The head of a figure-shaped serving robot is 250 mm high and 196 mm wide, and this part continues its face shell backwards from an upright seam through the ears. An eye unit, 136 mm wide and reaching from 68 to 192 mm above the chin's edge, must go in and out from behind for repair, after which a removable cover closes the head, whose skin reaches 105 mm behind the seam. On each side an ear ring of 78 mm, centred on the seam 127 mm above the chin's edge, is bonded on and holds a speaker whose two thin wires and small plug lead inside; 200 a year, indoors.

At 200 a year a formed shell needs only a cheap tool, so the part is vacuum-formed ABS with a mean wall of 3 mm. It cements to the face and is painted with it.

I cut the shell off square, 54 mm behind the seam. The ear rings reach 39 mm back, so they sit wholly on fixed skin, with 15 mm to spare. At eye height the opening is still about 165 mm wide inside, which passes the 136 mm eye unit and leaves an edge for a ledge that takes the cover. A cut parallel to the seam is also simple to trim.

What remains is a hoop over the crown, closed by a low strip behind the neck, where the skin lies less than 54 mm back. One 9 mm hole on each side, 11 mm behind the seam and at the ear's height, lies under the speaker and passes its plug.

The part in CadQuery (millimetres):

```python
"""Head back. Heights count from the robot's floor, so the chin's edge is at z = 1420; the seam is at y = 0, and +y points backwards."""

import math
import cadquery as cq

WALL = 3  # mean wall of all formed shells
DRAFT = 2  # of each half shell, from its seam
BOND = 0.15  # cement line round ribs and inserts
SEAM = BOND / 2  # each half shell stops so far short of its seam
CHIN_Z = 1420
HEAD = [
    (1405, 30, 44, 32, 0),
    (1425, 48, 63, 49, 0.01),
    (1450, 61, 78, 64, 0.02),
    (1485, 79, 92, 88, 0.04),
    (1515, 91, 100, 100, 0.05),
    (1555, 98, 105, 105, 0.05),
    (1590, 94, 101, 101, 0.05),
    (1620, 80, 87, 87, 0.03),
    (1645, 59, 63, 65, 0.01),
    (1662, 35, 37, 39, 0),
    (1670, 4, 4, 4, 0),
]
CAP_Y = 54
EAR_Z = 1547
EAR_HOLE_Y, EAR_HOLE_D = 11, 9  # passes the speaker's plug
FRONT, BACK = -1, 1
LEFT, RIGHT = 1, -1  # the robot's own
LEAN = math.tan(math.radians(DRAFT))
PAST = 1  # how far a room runs past the seam


def faired(rows):
    """A fair curve through the rows, as a batten takes it: the row at any length along it, and its whole length."""
    run = [0]
    for a, b in zip(rows, rows[1:]):
        run.append(run[-1] + math.dist(a[:3], b[:3]))
    step = [b - a for a, b in zip(run, run[1:])]
    bend = [[0.0] * len(rows[0]) for _ in rows]
    for _ in range(40):
        for k in range(1, len(rows) - 1):
            p, q = step[k - 1], step[k]
            bend[k] = [(6 * ((c - b) / q - (b - a) / p) - p * m - q * n) / (2 * (p + q)) for a, b, c, m, n in zip(*rows[k - 1 : k + 2], bend[k - 1], bend[k + 1])]

    def row(s):
        k = min(max(sum(r <= s for r in run) - 1, 0), len(step) - 1)
        t = (s - run[k]) / step[k]
        return [a + (b - a) * t - step[k] ** 2 * t * (1 - t) * ((2 - t) * m + (1 + t) * n) / 6 for a, b, m, n in zip(rows[k], rows[k + 1], bend[k], bend[k + 1])]

    return row, run[-1]


def solve(rising, low, high):
    """Where a rising function passes zero."""
    for _ in range(32):
        mid = (low + high) / 2
        low, high = (mid, high) if rising(mid) < 0 else (low, mid)
    return low


class Skin:
    """One half of an upright sculpted body: s runs up it, t from the seam at +x (0) round to the seam at -x (pi)."""

    def __init__(self, rows, side):
        self.row, self.length = faired(rows)
        self.side = side

    def depth(self, s):
        return self.row(s)[2 if self.side == FRONT else 3]

    def point(self, s, t):
        z, half, _, _, full = self.row(s)
        swell = 1 + full * math.sin(2 * t) ** 2
        out = self.depth(s) * swell * math.sin(t)
        return cq.Vector((half - LEAN * out) * swell * math.cos(t), self.side * out, z)

    def normal(self, s, t):
        along = self.point(s + 0.01, t) - self.point(s - 0.01, t)
        across = self.point(s, t + 0.001) - self.point(s, t - 0.001)
        return across.cross(along).normalized() * self.side

    def under(self, s, t, inset):
        return self.point(s, t) - self.normal(s, t) * inset if inset else self.point(s, t)

    def level(self, z):
        return solve(lambda s: self.row(s)[0] - z, 0, self.length)

    def solid(self, s0, s1, step, inset=0):
        """Lofted from s0 to s1. With an inset it is the room inside, which runs past the seam."""
        count, past, wires = round((s1 - s0) / step), PAST if inset else -SEAM, []
        for k in range(count + 1):
            s = s0 + (s1 - s0) * k / count
            over = past / self.depth(s)
            points = [self.under(s, -over + (math.pi + 2 * over) * i / 20, inset) for i in range(21)]
            for i in (0, -1):
                points[i] = cq.Vector(points[i].x, -self.side * past, points[i].z)
            if k in (0, count):
                z = points[10].z
                points = [cq.Vector(p.x, p.y, z) for p in points]
            curve = cq.Edge.makeSpline(points, parameters=list(range(21)))
            wires.append(cq.Wire.assembleEdges([curve, cq.Edge.makeLine(points[-1], points[0])]))
        return cq.Solid.makeLoft(wires)


SKULL = Skin(HEAD, BACK)


def head_form(inset=0):
    return SKULL.solid(SKULL.level(CHIN_Z) - 12 * (inset > 0), SKULL.length, 11, inset)


head = cq.Workplane(obj=head_form()).cut(cq.Workplane(obj=head_form(WALL)))

# the opening under the cover
head = head.cut(cq.Workplane("XZ", origin=(0, CAP_Y, CHIN_Z)).rect(400, 800).extrude(-100))

ear_x = SKULL.row(SKULL.level(EAR_Z))[1] - WALL / 2
for x in (LEFT, RIGHT):
    head = head.cut(
        cq.Workplane("YZ", origin=(x * ear_x, EAR_HOLE_Y, EAR_Z))
        .circle(EAR_HOLE_D / 2)
        .extrude(2 * WALL, both=True)
    )

result = head
```
